A three-fingered robot hand needs a body between its force sensor and the plate that carries the fingers.

Everything is centred on the hand's axis. The sensor's face is 80 mm across, with a 24 mm pilot 3 high and four M5 threads on a 64 mm circle at 45°. A lead leaves the sensor through its middle. The finger plate is 124 mm across and held by six M4 screws on a 114 mm circle, the first at 0°. On its underside, screw heads and wires reach out to a radius of 49 mm.

An 11 mm lead comes in from one side, at 270°, through a rubber grommet for a 16 mm hole, and branches to three fingers inside. The sensor is good for 60 N m. Every gram counts against the robot's 6 kg payload. Laboratory air, 400 a year.

The palm is an open cup, turned from 6061-T6. It weighs about 0.48 kg; in steel it would be 1.4, nearly a quarter of the payload.

At the finger plate the cup is 124 mm outside and 104 inside. That clears the screw heads at radius 49 and leaves a 10 mm wall for the M4 threads. Toward the sensor it narrows to 96 outside and 82 inside, since the M5 heads reach only to radius 36.

The floor is 7 mm thick. Its 24 mm bore fits over the sensor's pilot and lets the sensor's lead through. A moment of 60 N m loads the M5 screws most when it acts along a diagonal of the four: one then pulls with 60 / (2 × 0.032) = 940 N, which is still little for that floor.

The cup is 42 mm high. The 16 mm side hole sits 30 mm up, in the wide part and midway between two rim screws.

The model, in build123d:

```python
"""Palm."""

import math
from types import SimpleNamespace as Sizes
from build123d import *

PITCH = {2: 0.4, 3: 0.5, 4: 0.7, 5: 0.8, 6: 1, 8: 1.25, 10: 1.5, 12: 1.75, 20: 2.5}
CORE = {2: 1.6, 3: 2.5, 4: 3.3, 5: 4.2, 6: 5, 8: 6.8, 10: 8.5, 12: 10.2}
CLEAR = {2: 2.4, 3: 3.4, 4: 4.5, 5: 5.5, 6: 6.6, 8: 9, 10: 11, 12: 13.5, 20: 22}
RUN_ON = 3  # pitches that a tap drill goes past its thread
LEAD = 0.5  # lead-in chamfer
CENTRE = [(0, 0)]


def polar(r, angle):
    return (r * math.cos(math.radians(angle)), r * math.sin(math.radians(angle)))


def ring(pcd, count, first=0):
    return [polar(pcd / 2, first + k * 360 / count) for k in range(count)]


def facing(origin, way, x_dir=None):
    """A seat at origin that looks along one axis."""
    normal = {"+x": (1, 0, 0), "-x": (-1, 0, 0), "+y": (0, 1, 0), "-y": (0, -1, 0), "+z": (0, 0, 1), "-z": (0, 0, -1)}[way]
    return Plane(origin, x_dir=x_dir or ((0, normal[0], 0) if way[1] == "x" else (1, 0, 0)), z_dir=normal)


SENSOR = Sizes(d=80, h=30, floor=7, pilot=24, screws=ring(64, 4, 45))
PALM = Sizes(d=124, h=42, back=96, wall=10, floor=7, plate=3.04, screws=ring(114, 6), lead=16, wire=-16, wire_hole=6)
UP = (Align.CENTER, Align.CENTER, Align.MIN)


def boss(plane, d, z0, z1, spots=CENTRE, mode=Mode.ADD, d1=None):
    """Round bosses on a seat, from z0 to z1."""
    with Locations(plane):
        with Locations(*[(x, y, z0) for x, y in spots]):
            if d1:
                Cone(d / 2, d1 / 2, z1 - z0, align=UP, mode=mode)
            else:
                Cylinder(d / 2, z1 - z0, align=UP, mode=mode)


def bore(plane, d, depth, spots=CENTRE, top=0, lead=0):
    """Holes down from a seat, with a lead-in if they take a fit."""
    boss(plane, d, top - depth, top, spots, Mode.SUBTRACT)
    if lead:
        boss(plane, d, top - lead, top, spots, Mode.SUBTRACT, d + 2 * lead)


def tapped(plane, m, depth, spots, top=0, through=False):
    bore(plane, m, depth, spots, top)
    if not through:
        bore(plane, CORE[m], depth + RUN_ON * PITCH[m], spots, top)


def contour(steps, sign, lead=LEAD):
    """The (radius, z) corners of turned steps (d, z0, z1), outside (1) or inside (-1), each proud edge chamfered."""
    points = []
    for k, (d, z0, z1) in enumerate(steps):
        for z, other, way in ((z0, k - 1, 1), (z1, k + 1, -1)):
            proud = sign * (d - steps[other][0]) / 2 if 0 <= other < len(steps) else 9
            edge = min(lead, round(proud / 3, 1), round((z1 - z0) / 4, 1)) if d and proud > 0.5 else 0
            points += [(d / 2 - sign * edge, z), (d / 2, z + way * edge)][::way] if edge else [(d / 2, z)]
    return points


def turned(steps, lead=LEAD):
    """The body of a turned piece about z, from its outside and inside steps."""
    outside, inside = steps
    inside = inside or [(0, outside[0][1], outside[-1][2])]
    points = contour(outside, 1, lead) + contour(inside, -1, lead)[::-1]
    revolve(Plane.XZ * Face(Wire.make_polygon([(r, z, 0) for r, z in points])), Axis.Z)


PALM_STEPS = ([(PALM.back, 0, 14), (PALM.d, 14, PALM.h)], [(SENSOR.pilot, 0, PALM.floor), (PALM.back - 14, PALM.floor, 20), (PALM.d - 2 * PALM.wall, 20, PALM.h)])
PALM_LEAD = facing((0, -PALM.d / 2, 30), "-y")

with BuildPart() as palm:
    turned(PALM_STEPS)
    bore(Plane.XY, CLEAR[5], PALM.floor, SENSOR.screws, top=PALM.floor)
    tapped(Plane.XY, 4, 10, PALM.screws, top=PALM.h)
    bore(PALM_LEAD, PALM.lead, PALM.wall + 2)

result = palm.part
```
